Insulation between the steel core and the copper winding of a small mains-fed motor, one piece for each of six slots.

- Each slot is a trapezoid 9 mm deep, 12.1 mm wide toward the bore and 22.5 mm wide at the back. Its corners have radii of 1 and 2 mm, and its area is 150 mm².
- A 3 mm mouth in the middle of the narrow side must stay open, because the wire is laid in through it.
- The core is 40 mm long, with a plastic cover 2.5 mm thick at each end. The slot runs through all three, and must be lined throughout.
- 90 wires of 0.95 mm go into each slot. A flat wedge, 10.5 mm wide and 0.5 mm thick, then closes the mouth from inside.
- The winding reaches 311 V against the core.
- 18,000 a year.

Every bit of thickness here takes room from copper. Polyester film of 0.25 mm uses about 12 of the slot's 150 mm². At 311 V it sees 311/0.25 = 1.2 kV/mm, which is little for this film, so the thickness serves mainly to resist scuffing while the wire goes in.

The liner follows all walls of the slot and stops at the 3 mm mouth. On each side of the mouth it turns in by 4.6 mm behind the tooth tip. These lips keep wire off the tips, and the wedge later lies on them with 3.75 mm of overlap a side, so no gap is left to the steel.

It is 45 mm long, flush with both end covers.

A flat blank is cut on a steel-rule die and folded hot over a form, so that it keeps its shape and slides into the slot from the end. The die is cheap and easily serves 18,000 a year.

The part in build123d (millimetres):

```python
"""Slot liner."""

import math
from build123d import *

def both_sides(half):
    return half + [(u, -v, *r) for u, v, *r in reversed(half) if v]


STACK_L = 40
SLOT_IN = 19.5
SLOT_OUT = 28.5
SLOT_MOUTH = 3
SLOTS = 6
TOOTH = 9
LINER_T = 0.25
CHEEK_T = 2.5
LINER_L = STACK_L + 2 * CHEEK_T


def outline(points):
    """A face from corners, rounded where they have a radius."""
    face = Face(Wire.make_polygon([p[:2] for p in points]))
    for u, v, radius in (p for p in points if len(p) == 3):
        face = face.fillet_2d(radius, [face.vertices().sort_by_distance((u, v, 0))[0]])
    return face if face.normal_at().Z > 0 else -face


def slot_corners(inset):
    """Half of a stator slot, between two parallel-sided teeth."""
    lean = math.pi / SLOTS
    return [(u, u * math.tan(lean) - (TOOTH / 2 + inset) / math.cos(lean), radius - inset) for u, radius in ((SLOT_IN + inset, 1), (SLOT_OUT - inset, 2))]


with BuildPart() as liner:
    with BuildSketch():
        add(outline(both_sides(slot_corners(0))))
        add(outline(both_sides(slot_corners(LINER_T))), mode=Mode.SUBTRACT)
        with Locations((SLOT_IN, 0)):
            Rectangle(2, SLOT_MOUTH, mode=Mode.SUBTRACT)
    extrude(amount=LINER_L)

result = liner.part
```
